- Carries the gearmotor that turns a slide loader's head. Datum: the head's axis, at the top of the bearing housing; y rearward.
- Gearmotor: stands on the plate, shaft down, axis at y 22.5. Pilot 16 across and 2 high, four M2.5 threads on a 22 circle at 45 degrees. Its pinion drives a 72-tooth gear, module 0.5, below. A sprung scissor gear on top of that gear takes up the backlash; both have a 2 mm setting hole, in line at x 0, y -14 when the head points forward.
- Housing: two pillars outside x ±14, y 21 to 39. M3 threads at x ±17.75, y 34; 3 mm pins at x ±17.75, y 26.
- A hexagon nut on the head's axis, 16 across flats, turns and rises 1.5 above the datum plane; the shaft in it ends 3 above.
- Room: x ±22, y to 41. A flat cable 1 thick runs down inside the rear wall, at x -21 to -12, y 39.5 to 40.5.
- Load: 0.7 N m at the gear, so 39 N at its teeth.
- Indoors, 25 needed a year.

The gear centres depend on how the motor's pilot sits relative to the pins. I therefore mill the pilot bore and both pin holes in one clamping, in a 4 mm plate of 6061. Folded sheet could not hold that spacing.

The plate bridges the two pillars, with the motor's axis between the pins and close to their line. The 39 N tooth force then has little leverage. At 43 x 36 mm the plate leaves 0.5 mm on each side and 2 mm at the rear, where it clears the flat cable by 0.5 mm.

The nut's corners turn on a circle of 18.5 mm and rise into the plate, so the front edge has a relief of 19.5 mm diameter. This leaves 4.7 mm between relief and pilot bore. The pins slip in the plate, so motor and pinion lift off together and return to the same mesh. Before they lift, a 2 mm pin must go through both setting holes, or the scissor gear unwinds and the backlash comes back.

The part in FreeCAD (millimetres):

```python
"""Motor plate."""

import math
import FreeCAD as App
import Part
from FreeCAD import Vector

UP = Vector(0, 0, 1)
DOWN = -UP


def mid(width, centre=0):
    return centre - width / 2, centre + width / 2


def grid(xs, ys, zs):
    """Every point with one of these x, y and z."""
    xs, ys, zs = (v if isinstance(v, (tuple, list)) else [v] for v in (xs, ys, zs))
    return [Vector(x, y, z) for x in xs for y in ys for z in zs]


def row(first, pitch, count):
    return [first + k * pitch for k in range(count)]


def polar(radius, angle):
    return radius * math.cos(math.radians(angle)), radius * math.sin(math.radians(angle))


CLEAR = {2: 2.4, 2.5: 2.9, 3: 3.4, 4: 4.5, 5: 5.5, 6: 6.6, 8: 9}
DOWEL_D, RUN, TIGHT = 3, 0.05, 0.02
THETA_GEARHEAD = dict(d=28, length=26, pilot=(16, 2), circle=22, shaft=(5, 15), ratio=5, frame=28, motor=32, encoder=(22, 10))  # on a NEMA 11
CASE_Y = (-21, 39)
MODULE = 0.5
GEAR_TEETH = 72
PINION_TEETH = 18
GEAR_CENTRES = MODULE * (GEAR_TEETH + PINION_TEETH) / 2
MOTOR_PLATE_Y, MOTOR_PLATE_T = (3, CASE_Y[1]), 4
PILLAR_SCREWS, PILLAR_DOWELS = grid(mid(35.5), 34, 0), grid(mid(35.5), 26, 0)
THETA_MOTOR_HOLES = [Vector(u, GEAR_CENTRES + v, 0) for u, v in (polar(THETA_GEARHEAD["circle"] / 2, a) for a in row(45, 90, 4))]
FRAME_W = 42


def block(xs, ys, zs, r):
    """A box, its upright edges rounded by r."""
    box = Part.makeBox(xs[1] - xs[0], ys[1] - ys[0], zs[1] - zs[0], Vector(xs[0], ys[0], zs[0]))
    upright = [e for e in box.Edges if e.BoundBox.ZLength > (zs[1] - zs[0]) / 2]
    return box.makeFillet(r, upright)


def drill(points, way, d, depth):
    """Holes into the face that looks this way."""
    return [Part.makeCylinder(d / 2, depth, p, -way) for p in points]


def sink(points, way, d, down_to):
    return [Part.makeCone(d / 2, down_to / 2, (d - down_to) / 2, p, -way) for p in points]


def seat(points, way, d, depth, lead):
    """A reamed or bored seat with its lead-in."""
    return drill(points, way, d, depth) + sink(points, way, d + 2 * lead, d)


def dowel_seat(points, way, depth, slip=False):
    """Pins are tight in one piece and slip into the other."""
    return seat(points, way, DOWEL_D + (2 * TIGHT if slip else -TIGHT), depth, 0.3)


plate = block(mid(FRAME_W + 1), MOTOR_PLATE_Y, (0, MOTOR_PLATE_T), 2)

cuts = seat([Vector(0, GEAR_CENTRES, MOTOR_PLATE_T)], UP, THETA_GEARHEAD["pilot"][0] + RUN, MOTOR_PLATE_T, 0.3)
cuts.append(Part.makeCylinder(19.5 / 2, MOTOR_PLATE_T))  # clears the spindle's nut
cuts += drill(THETA_MOTOR_HOLES, DOWN, CLEAR[2.5], MOTOR_PLATE_T)
cuts += drill(PILLAR_SCREWS, DOWN, CLEAR[3], MOTOR_PLATE_T)
cuts += dowel_seat(PILLAR_DOWELS, DOWN, MOTOR_PLATE_T, slip=True)

result = plate.cut(cuts).removeSplitter()
Part.show(result)
```
